- Carries the pivot of a thumb splint and, behind it, a control box. It lies on a forearm brace.
- Datum: forearm axis at the wrist; x toward the elbow, y toward the back of the hand, z toward the thumb.
- Below: the brace at z = 31.5. Above, from x = −15 to the rear: a cloth cuff with its inside at z = 34.
- Pivot at (−35, −5): a post of 7.1 mm, a clinch standoff pressed in from below, through a 17 mm friction washer. On it, 15 mm disc springs clamp the splint's 2.28 mm aluminium strip, the washer and this plate together with about 1200 N.
- Stop pin, 3 mm, pressed in 10.5 mm from the pivot, 29.5 degrees from the x axis toward +y.
- Box: two 10 mm feet at x = 8.5 and 82, y = 0, on pressed-in 4.2 mm threaded standoffs.
- Loads at the thumb's pad, 100 mm ahead of the pivot: 22 N sideways, or 3.8 N up or down.
- Fifty pieces a year; dry, near skin.

Only 2.5 mm is free between brace and cuff, so this is a flat plate: 6061-T6, 2.28 mm thick, laser cut and anodised. The stop pin's hole is drilled and reamed, because the pin is a press fit.

The front is a disc of 21 mm, 2 mm wider all round than the washer, so the friction face is fully backed. It narrows to 16 mm just behind the cuff's front edge, then to 10 mm at x = 88, the width of the box's feet.

Under the thumb's loads alone, the weakest place is the front standoff hole, where the plate is 15 mm wide and 10.8 mm remain. The thumb's 3.8 N acts 143 mm ahead of it: 0.54 N m over 9.4 mm³ is 58 MPa, against about 240 at yield. The 22 N sideways load bends the plate on edge and gives about 38 MPa. The two feet, 73.5 mm apart, hold that load as a couple.

The clamp at the pivot works the plate harder. Its 1200 N presses down at the springs' rim, 7.5 mm out, and pulls up at the post, 3.55 mm out, which dishes the plate: 1200 N × 3.95 mm / 2π is 0.754 N m, and over 3.33 mm³ at the hole's edge that would be 226 MPa. The splint's strip is as thick and dishes with it, so the plate takes about half, 113 MPa. The thumb's 3.8 N adds 0.38 N m over 12 mm³, or 32 MPa: about 145 MPa in all, still under 240.

CAD program (FreeCAD, mm):

```python
"""Thumb base. It lies under the cuff, and carries the box and the thumb's pivot.

z = 0 is its underside, which lies 31.5 mm from the forearm's axis; x and y are measured from that axis at the wrist.
"""

import math

import FreeCAD as App
import Part
from FreeCAD import Vector

PIVOT, THUMB_AIM, THUMB_SWING = (-35, -5), 7, 45
STAY_T = 2.28
STAY_CORNER_R = 4
THUMB_BASE_END = 88
THUMB_BASE_WAIST = (-8, 16)
PIVOT_D = 7.1
STOP_D = 3
STOP_R = 10.5
WASHER_D = 17
BOSS_D = 10
STANDOFF_D = 4.2
BOX_X = 56
BOX_SCREWS_X = (-47.5, 26)


def polar(center, radius, angle):
    """The point at a radius and an angle, in radians, about a centre."""
    return center + Vector(radius * math.cos(angle), radius * math.sin(angle), 0)


def stop_at():
    """The stop pin, behind the pivot."""
    p = polar(Vector(*PIVOT, 0), STOP_R, math.radians(THUMB_AIM + THUMB_SWING / 2))
    return (p.x, p.y)


def hull(c1, r1, c2, r2):
    """The face inside a belt around two circles."""
    line = c2 - c1
    aim = math.atan2(line.y, line.x)
    spread = math.acos((r1 - r2) / line.Length)
    left1, left2 = polar(c1, r1, aim + spread), polar(c2, r2, aim + spread)
    right1, right2 = polar(c1, r1, aim - spread), polar(c2, r2, aim - spread)
    return Part.Face(Part.Wire([
        Part.Arc(left1, polar(c1, r1, aim + math.pi), right1).toShape(),
        Part.LineSegment(right1, right2).toShape(),
        Part.Arc(right2, polar(c2, r2, aim), left2).toShape(),
        Part.LineSegment(left2, left1).toShape(),
    ]))


waist_x, waist_r = THUMB_BASE_WAIST[0], THUMB_BASE_WAIST[1] / 2
head = hull(Vector(*PIVOT, 0), WASHER_D / 2 + 2, Vector(waist_x, 0, 0), waist_r)
tail = Part.Face(Part.makePolygon([
    Vector(waist_x, -waist_r, 0),
    Vector(THUMB_BASE_END, -BOSS_D / 2, 0),
    Vector(THUMB_BASE_END, BOSS_D / 2, 0),
    Vector(waist_x, waist_r, 0),
    Vector(waist_x, -waist_r, 0),
]))
up = Vector(0, 0, STAY_T)
base = head.extrude(up).fuse(tail.extrude(up)).removeSplitter()

corners = [e for e in base.Edges
           if e.BoundBox.ZLength > STAY_T / 2 and abs(e.CenterOfMass.x - THUMB_BASE_END) < 0.01]
base = base.makeFillet(STAY_CORNER_R, corners)

for d, places in [(PIVOT_D, [PIVOT]), (STOP_D, [stop_at()]), (STANDOFF_D, [(BOX_X + x, 0) for x in BOX_SCREWS_X])]:
    for x, y in places:
        base = base.cut(Part.makeCylinder(d / 2, STAY_T + 2, Vector(x, y, -1)))

result = base
Part.show(result)
```
